A small pilot flame at the rear burner of a gas range needs its own gas line from a brass tee near the front. The datum is the tee's vertical axis at the height of its side outlet, in mm.

- Start: a horizontal socket in the tee, 4.1 diameter and 5 deep, its mouth 8 from the axis.
- End: a socket of the same size in the pilot's brass base, facing down, on a vertical axis 450.6 away. Its mouth is 109.5 above the datum.
- On the way: a steel lip, 204 from the start axis, with its underside 2 above the datum. The line can be clipped there.
- Flow: 160 W of LPG at 30 mbar, losing less than 1% of the pressure.
- Heat from the burner above, and boiled-over salt water.
- Both end joints are brazed.
- 2,000 a year.

Salt water and heat call for stainless 304, and the sockets call for 4 mm outside. A 0.75 mm wall leaves a 2.5 mm bore. At 160 W the gas flows at 1.4 cm³/s, and over 557 mm of tube the laminar loss is about 6 Pa of 3,000, or 0.2%.

The line is one piece with a single bend: level from the tee, then straight up into the pilot. An elbow fitting would add two brazed joints in the hot zone. The bend has a 12 mm radius on the centre line, three diameters, which a simple jig can form without flattening the tube.

The level run lies at the height of the tee's outlet, so its top just touches the steel lip. A clip there holds it near the middle of the level run, without a packing piece.

Both ends run 5 mm into their sockets, to the bottom, so the sockets set the length before brazing. The 0.1 mm difference in diameter lets the braze flow in.

CAD program (FreeCAD, mm):

```python
"""Rear pilot tube."""

import math
import FreeCAD as App
import Part
from FreeCAD import Vector

FRAME_T = 1.5
RAIL_Z = 58
RAIL_H = 20
BURNER_Y = (153, 457)
TAP_Y = -41  # the taps' front plates
PILOT_TAP = dict(d=8, tube=4, wall=0.75, lap=4, outlet=22, house=21, back=30, magnet=0, spin=6, flat=4.6, out=18)
TAP_PIPE = 20
GAS_Y = TAP_Y + TAP_PIPE
PILOT_AT = (-64, -32)
PILOT_Z = 158
POST_T = 2
PILOT_L = 12
TUBE_D = PILOT_TAP["tube"]
TUBE_WALL = PILOT_TAP["wall"]
TUBE_BEND = 12
TUBE_LAP = 5
TEE_D = 16
TEE_PORTS = (8, 8 + RAIL_H)
TEE_Z = RAIL_Z - FRAME_T - TUBE_D / 2 + TEE_PORTS[0]  # the tee's top; this tube leaves 28 lower, so that it touches the steel lip from below
TUBE_START = TEE_D / 2 - TUBE_LAP
RUN = [math.hypot(PILOT_AT[0], y + PILOT_AT[1] - GAS_Y) for y in BURNER_Y]
RISE = [PILOT_Z - POST_T - PILOT_L + TUBE_LAP - TEE_Z + port for port in TEE_PORTS]
row = 1

start = Vector(0, TUBE_START, 0)
bend_start = Vector(0, RUN[row] - TUBE_BEND, 0)
bend_mid = Vector(
    0,
    RUN[row] - TUBE_BEND + TUBE_BEND * math.sin(math.radians(45)),
    TUBE_BEND - TUBE_BEND * math.cos(math.radians(45)),
)
bend_end = Vector(0, RUN[row], TUBE_BEND)
end = Vector(0, RUN[row], RISE[row])

path = Part.Wire([
    Part.LineSegment(start, bend_start).toShape(),
    Part.Arc(bend_start, bend_mid, bend_end).toShape(),
    Part.LineSegment(bend_end, end).toShape(),
])


def sweep_circle(radius):
    profile = Part.Wire([Part.Circle(start, Vector(0, 1, 0), radius).toShape()])
    return path.makePipeShell([profile], True, False)


tube = sweep_circle(TUBE_D / 2).cut(sweep_circle(TUBE_D / 2 - TUBE_WALL))

result = tube
Part.show(result)
```
